A fingerless glove for the sound left hand, used to command a therapy device, needs the panel over the back of the hand from the cuff to the fingers. Measured from the cuff's wrist edge, it starts at 44 mm, where two cuff halves join it with a slit between them, and ends at 88 mm at the panel that carries the finger stalls; along both sides it meets the palm panel at the hand's mid-plane. The hand under it is 83 mm wide and rises 19 mm over that plane at 45 mm, 87 and 17 at 70 mm, and 88 and 12 at 92 mm. It is worn on warm skin for long sessions and pulled on and off daily; 20,000 a year.

Over 44 mm of length the hand widens by about 5 mm and flattens by several, so a flat piece would pucker at the knuckles. Faced neoprene 2 mm thick is hot-formed over a last of the hand instead. It keeps its curve, needs no darts, and still stretches when the glove is pulled on.

The edges are plain cuts: level with the hand's mid-plane along both sides, and square across at 44 and 88 mm, so that each neighbour is joined by one simple seam.

An oval opening, 20 mm along the hand and 36 mm across, has its middle 66 mm from the wrist edge and leaves skin open to the air. A boss on the last lifts the cloth there. It is trimmed off level, which leaves a turned-out hem 2 mm thick round the oval, so no cut edge lies against the skin.

The oval lies midway between the slit and the fingers' edge, which leaves 66 - 10 - 44 = 12 mm of cloth at both ends, 2 mm of it the hem. The pull gathers at the slit's end each time the cuff is spread to let the hand in. An oval 8 mm nearer the wrist would leave only 4 mm there, a strip that is likely to tear in daily use.

The part in build123d (millimetres):

```python
"""Control glove back. The oval's edge is turned out as a hem, and trimmed level.

x runs from the cuff's wrist edge toward the fingers, y toward the thumb, and z out of the palm: the back of the hand lies below z = 0, the mid-plane.
"""

import math
from build123d import *

CLOTH = 2
SEAM_LEAN = 3  # two shaped panels meet this far from their widest lines
MITT_L, SLIT_L, SLIT_Y = 88, 44, (-6, 10)  # the cuff opens along a slit in the back
MITT_ROWS = [(-4, -31, 30, 22, 22), (18, -35, 37, 22, 22), (45, -41, 46, 21, 21), (70, -43, 48, 17, 19), (92, -44, 48, 13, 14)]  # x, y0, y1, palm, back
THUMB_ROWS = [(4, 39, 19, 27, 19), (14, 41, 23, 24.5, 17), (24, 44, 28, 21.5, 14.6), (34, 47, 32, 19, 12.4)]  # height, middle and half sizes of the ball of the thumb
THUMB_TOP = 31
THUMB_WAY = 46
OPENING_X, OPENING_L, OPENING_W, OPENING_RIM = 66, 20, 36, 22  # the oval in the back, midway between the cuff's slit and the fingers' edge


def brick(x0, x1, y0, y1, z0, z1):
    return Solid.make_box(x1 - x0, y1 - y0, z1 - z0, Plane((x0, y0, z0)))


def oval(a, b, fullness):
    """A closed section with half sizes a and b: fullness 2 is an ellipse, 4 a cushion."""
    turns = [math.radians(15 * k) for k in range(24)]
    reach = [(abs(math.cos(t)) ** fullness + abs(math.sin(t)) ** fullness) ** (-1 / fullness) for t in turns]
    spots = [Vector(a * r * math.sin(t), -b * r * math.cos(t)) for t, r in zip(turns, reach)]
    return Face(Wire([Edge.make_spline(spots, periodic=True, parameters=list(range(25)))]))


def last(rows, middle, less=0):
    """The form of a hand through rows (x, y0, y1, crown, fullness), widest at z = middle, less a skin."""
    with BuildPart() as form:
        loft([Plane.YZ.offset(x) * (Pos((y0 + y1) / 2, middle) * Rot(0, 0, 0 if crown > middle else 180) * oval((y1 - y0) / 2 - less, abs(crown - middle) - less, fullness)) for x, y0, y1, crown, fullness in rows])
    return form.part


def thumb_last(less=0):
    with BuildPart() as thumb:
        for z, x, y, a, b in THUMB_ROWS:
            with BuildSketch(Plane.XY.offset(z)):
                with Locations((x, y)):
                    Ellipse(a - less * 1.15, b - less * 1.05, rotation=THUMB_WAY)
        loft()
    return thumb.part


def mitt_last(side, less=0):
    """The form of the palm (side 1) or of the back (side -1)."""
    with BuildPart() as form:
        add(last([(x, y0, y1, palm if side > 0 else -back, 2.6) for x, y0, y1, palm, back in MITT_ROWS], -side * SEAM_LEAN, less))
        if side > 0:
            add(thumb_last(less))
    return form.part


def make_mitt_panel(side, x=(0, MITT_L), y=(-100, 100)):
    with BuildPart() as panel:
        add(mitt_last(side))
        add(mitt_last(side, CLOTH), mode=Mode.SUBTRACT)
        add(brick(*x, *y, *((0, THUMB_TOP) if side > 0 else (-50, 0))), mode=Mode.INTERSECT)
    return panel.part


def mitt_opening(more=0, depth=OPENING_RIM + 2 * CLOTH):
    return Solid.extrude(Pos(OPENING_X, sum(SLIT_Y) / 2) * Face(Wire.make_ellipse(OPENING_L / 2 + more, OPENING_W / 2 + more)), (0, 0, -depth))


with BuildPart() as back:
    add(make_mitt_panel(-1, (SLIT_L, MITT_L)))
    add(mitt_opening(CLOTH, OPENING_RIM) - mitt_last(-1, CLOTH / 2))
    add(mitt_opening(), mode=Mode.SUBTRACT)

result = back.part
```
